- Four M6 bolts hold a printed plastic mount on a robot's flange. Each needs a piece that takes the bolt's clamping force, so that the plastic doesn't creep and let the bolt go slack.
- Datum: the flange's flat face.
- Round each bolt the plastic is 5.8 mm thick with a 9 mm hole. Behind that, an 11 mm channel leads the bolt and its key in.
- The bolt's head is 10.5 mm across. Bolts are drawn to 8 N·m.
- The tool's weight and the robot's accelerations pull the plastic off the flange with up to 90 N at each bolt; this piece must hold it.
- Indoors, with paint mist and gun wash.
- Yearly need: 120.

At 8 N·m an M6 bolt clamps with about 8 / (0.2 × 0.006) = 6.7 kN. That force has to run through metal from the head to the flange.

The sleeve is 8.9 mm outside for the 9 mm hole and 6.6 inside for the bolt. Its tightest section is the bevelled end on the flange: 6.7 kN over 22.5 mm² is just under 300 MPa. Cold-drawn 11SMnPb30 bears that, and it is the quickest steel to turn 120 times a year. Zinc plating keeps rust off.

A plain tube, 5.8 mm long, would leave the bolt's head to hold the mount. At 10.5 mm across the head overlaps the 9 mm hole by 0.75 mm all round, which is enough, but it would scrape the plastic as the bolt is drawn. A rim, 10.6 mm across and 1.2 thick, therefore overlaps the plastic from behind and keeps the turning head off it. The sleeve is 7 mm long, the 5.8 mm of plastic plus the rim, so the rim rests on the plastic without squeezing it. At 90 N the rim presses with about 4 MPa, and only while the robot accelerates.

The part in CadQuery (millimetres):

```python
"""Bolt sleeve."""

import cadquery as cq

SLEEVE_L = 7
SLEEVE_D = 9
CHANNEL_D = 11
SPACER_BORE, SPACER_RIM = 6.6, 1.2
SPACER_OUTSIDE = [(SLEEVE_D / 2 - 0.25, 0), (SLEEVE_D / 2 - 0.05, 0.5), (SLEEVE_D / 2 - 0.05, SLEEVE_L - SPACER_RIM), (CHANNEL_D / 2 - 0.2, SLEEVE_L - SPACER_RIM), (CHANNEL_D / 2 - 0.2, SLEEVE_L)]

result = (
    cq.Workplane("XZ")
    .polyline([*SPACER_OUTSIDE, (SPACER_BORE / 2, SLEEVE_L), (SPACER_BORE / 2, 0)])
    .close()
    .revolve(360, (0, 0, 0), (0, 1, 0))
)
```
